A turntable stands on three feet. In each, a sliding piece turns the pull of a screw into a fine change of height. Datum: the floor under the foot's centre, x outward.

- Below: a bed that falls outward at 5°, 24 mm high at x = 0, in a channel 62 mm wide with 6 mm lips.
- Above: the pedestal's flat underside, 68 mm high at the nominal setting, bearing from x = -37 to 25.
- Screw: M20 x 1.5, axis level at 48 mm, fixed along x, threaded from x = -16 to 56. Its collar begins at x = 60. It can rise and fall with the piece.
- Travel from the nominal setting: 38 mm inward, 17 mm outward, with the underside supported throughout.
- Load: 2 kN downward with someone leaning on the machine.
- Indoors; 60 a year.

The job is a block with a level top and a 5° sole, moved by a thread. I mill it from cast iron bar, with the sole cut on an angle plate; iron slides well on an iron bed, and 60 a year do not need a pattern.

It is 61.5 mm wide, which leaves 0.5 mm in the channel. It runs from x = -62 to 42. Fully out, its outer end stops 1 mm short of the collar; fully in, it still carries 41 mm of the underside. At 2 kN that is 2000 / (41 x 61.5) = 0.8 MPa.

The thread is only 30 mm long, at the outer end. With the wedge fully in, 20 mm of it still holds the screw, one diameter. Behind it a 22 mm hole lets the screw's tip pass. That hole leaves 9 mm of iron above and at least 7 mm below.

The part in build123d (millimetres):

```python
"""Foot wedge."""

import math
from typing import NamedTuple
from build123d import *

THREAD_PITCH = {3: 0.5, 4: 0.7, 5: 0.8, 6: 1, 8: 1.25, 10: 1.5, 12: 1.75}
TAP_DRILL = {3: 2.5, 4: 3.3, 5: 4.2, 6: 5, 8: 6.8, 10: 8.5, 12: 10.2}
CLEARANCE = {3: 3.4, 4: 4.5, 5: 5.5, 6: 6.6, 8: 9, 10: 11}
COUNTERBORE = {6: 11, 8: 15}
SUNK_HEAD = {3: (6.72, 2), 4: (8.96, 2.5)}  # ISO 10642: head, key
DOWN = (Align.CENTER, Align.CENTER, Align.MAX)


class Holes(NamedTuple):
    """Like holes, drilled from one face. kind: tap (blind), tap through, clear, counterbore, countersink, ream or plain. fine: a fine thread's pitch."""
    kind: str
    size: float
    face: Plane
    spots: list
    depth: float
    head: float = 0
    fine: float = 0


def on(face, z=0, x=0, y=0):
    return Plane(face.from_local_coords((x, y, z)), x_dir=face.x_dir, z_dir=face.z_dir)


FLANGE_BOTTOM = 68
FOOT_SLOPE = 5
FOOT_BED = 24
WEDGE_IN, WEDGE_OUT, WEDGE_W = -62, 42, 61.5
JACK_D = 20
JACK_PITCH = 1.5
JACK_HEIGHT = 48
JACK_NUT, JACK_ROOM_D = 30, 22  # the wedge's thread, and the hole behind it


def drill(groups):
    """Cuts groups of holes into the part that is being built."""
    cuts = []
    for h in groups:
        with BuildPart() as hole:
            Cylinder((CLEARANCE[h.size] if h.kind in ("clear", "counterbore", "countersink") else h.size) / 2, h.depth, align=DOWN)
            if h.kind == "tap":
                Cylinder(TAP_DRILL[h.size] / 2, h.depth + 3 * THREAD_PITCH[h.size], align=DOWN)
            if h.kind == "counterbore":
                Cylinder(COUNTERBORE[h.size] / 2, h.head, align=DOWN)
            if h.kind == "countersink":
                Cone(0, SUNK_HEAD[h.size][0] / 2, SUNK_HEAD[h.size][0] / 2, align=DOWN)
        cuts += [h.face.location * Pos(*spot) * hole.part for spot in h.spots]
    if cuts:
        add(cuts, mode=Mode.SUBTRACT)


FOOT_BED_FACE = Plane(Pos(0, 0, FOOT_BED) * Rot(0, FOOT_SLOPE, 0))
WEDGE_BACK = Plane((WEDGE_IN, 0, 0), x_dir=(0, -1, 0), z_dir=(-1, 0, 0))
WEDGE_HOLES = [Holes("tap through", JACK_D, Plane.YZ.offset(WEDGE_OUT), [(0, JACK_HEIGHT)], JACK_NUT, fine=JACK_PITCH),
               Holes("plain", JACK_ROOM_D, WEDGE_BACK, [(0, JACK_HEIGHT)], WEDGE_OUT - WEDGE_IN - JACK_NUT)]

with BuildPart() as wedge:
    with Locations((WEDGE_IN, 0, 0)):
        Box(WEDGE_OUT - WEDGE_IN, WEDGE_W, FLANGE_BOTTOM, align=(Align.MIN, Align.CENTER, Align.MIN))
    split(bisect_by=FOOT_BED_FACE, keep=Keep.TOP)
    drill(WEDGE_HOLES)
    with Locations(on(WEDGE_BACK, -WEDGE_HOLES[1].depth, y=JACK_HEIGHT)):  # the drill's point
        Cone(0, JACK_ROOM_D / 2, JACK_ROOM_D / 2 * math.tan(math.radians(20)), align=DOWN, mode=Mode.SUBTRACT)

result = wedge.part
```
